A welding torch is held on a robot by a two-part clamp, and this is the removable front half, taken off whenever the torch is changed. Measured from the torch's axis and the clamp's mid-height, the fixed half is 48 mm wide and 34 mm high, ends 0.5 mm short of the axis and has M5 threads at ±18.5 mm across and ±9 mm up and down; the torch wears a laminate sleeve 26 mm in diameter. A shock sensor lets go when 30 N acts on the wire tip, 333 mm along the torch, the place is warm and gets spatter, and 1,500 are made a year.

At the sensor's limit the torch tips with 30 × 0.333 = 10 N·m. Over the 18 mm between the upper and lower screws that is 555 N a pair, or 278 N a screw, which is little for M5.

The cap matches the fixed half's 48 × 34 mm and has a 26 mm seat centred on the torch's axis. Its face stops 0.5 mm short of that axis, so a 1 mm gap stays open and the screws squeeze the sleeve instead of closing the halves on each other. Behind the seat 6 mm of metal remains.

Each 5.5 mm screw hole has 2.75 mm of wall toward the seat and the same toward the outside. The outer upright edges are rounded 1 mm for the fitter's hands.

It is milled from aluminium block, since a small prism with one bore and four holes needs no tooling, and then tumbled.

CAD program (CadQuery, mm):

```python
"""Clamp cap. The torch's axis stands at x = 136, y = 0, and the clamp's mid-height is z = -67; x points away from the fixed half, z toward the wire tip."""

import cadquery as cq

CLEAR = {3: 3.4, 4: 4.5, 5: 5.5, 6: 6.6, 8: 9, 10: 11, 12: 13.5, 14: 15, 16: 18}

SENSOR_L = 50
TORCH_X = 136
CLAMP_H, CLAMP_BORE, CLAMP_GAP, CLAMP_CAP_T = 34, 26, 0.5, 19
CLAMP_Z = -SENSOR_L - CLAMP_H
CAP_SCREWS = (2 * 18.5, 2 * 9)  # spacing across y and z

cap = (
    cq.Workplane("XY", origin=(TORCH_X + CLAMP_GAP, 0, CLAMP_Z))
    .box(CLAMP_CAP_T - CLAMP_GAP, 2 * 24, CLAMP_H, centered=(False, True, False))
    .edges("|Z and >X")
    .fillet(1)
)

# torch seat
torch_seat = (
    cq.Workplane("XY", origin=(TORCH_X, 0, CLAMP_Z - 0.5))
    .circle(CLAMP_BORE / 2)
    .extrude(CLAMP_H + 1)
)

# cap screws
cap_screws = (
    cq.Workplane("YZ", origin=(TORCH_X, 0, CLAMP_Z + CLAMP_H / 2))
    .rarray(*CAP_SCREWS, 2, 2)
    .circle(CLEAR[5] / 2)
    .extrude(CLAMP_CAP_T + 1)
)

result = cap.cut(torch_seat).cut(cap_screws)
```
